A hand lever turns a shaft, and your part turns that motion into the lift of a locking plunger.

Take the shaft's axis as datum. Your part is fixed on a flat of the shaft, 4 mm above the axis and 51 mm long, with two M5 threads 18 mm either side of the middle. The plunger is 15.85 mm thick and stands upright, with its axis 16 mm from the shaft's. Its 30 mm collar has its underside 9 mm above the shaft's axis. A 21° turn must raise the collar about 12.5 mm. At rest your part lies on a 10 mm wide pin, 44 mm from the shaft, whose top is level with the flat.

The plunger's spring presses with about 30 N at rest and 65 N lifted. The plunger is dropped in from above after your part is fitted. It's for outdoor use, 200 a year.

The space between flat and collar is 5 mm, so a flat 5 mm plate fills it, with no bends. The collar's edge slides on it at every lift, so I cut it by laser from 450 HB wear steel.

The plate is 50 mm wide to sit on the flat, and it reaches 52 mm from the shaft, past the far side of the rest pin. Two 5.5 mm holes take its screws.

The plunger drops in from above, so the slot can be closed, which keeps the plate stiff. It is 18 mm wide, about 1 mm clear on each side. Its length comes from the tilt. At 21° the plunger's far side stands 29.1 mm along the plate, so the slot ends at 30 mm. The collar's rim is at 31 mm, so the plate beyond the slot still lies under it and lifts near the rim, where the travel is greatest.

The part in FreeCAD (millimetres):

```python
"""Index fork. X runs along the shaft, Y toward the plunger; z = 0 is the underside, on the flat 4 mm above the shaft's axis."""

import FreeCAD as App
import Part
from FreeCAD import Vector

FORK_T, FORK_W, FORK_Y0, FORK_Y1, FORK_SLOT, FORK_SCREW_X = 5, 50, -9, 52, (18, 6.5, 30), 18  # the slot ends inside the collar's rim
CLEARANCE = {3: 3.4, 4: 4.5, 5: 5.5, 6: 6.6, 8: 9}  # ISO 273 medium


def rounded_plate(width, y0, y1, radius):
    plate = Part.makeBox(width, y1 - y0, FORK_T, Vector(-width / 2, y0, 0))
    upright = [e for e in plate.Edges if e.BoundBox.ZLength > FORK_T / 2]
    return plate.makeFillet(radius, upright)


w, near, far = FORK_SLOT
fork = rounded_plate(FORK_W, FORK_Y0, FORK_Y1, 4)
fork = fork.cut(rounded_plate(w, near, far, 3))
for x in (-FORK_SCREW_X, FORK_SCREW_X):
    fork = fork.cut(Part.makeCylinder(CLEARANCE[5] / 2, FORK_T + 2, Vector(x, 0, -1)))

result = fork
Part.show(result)
```
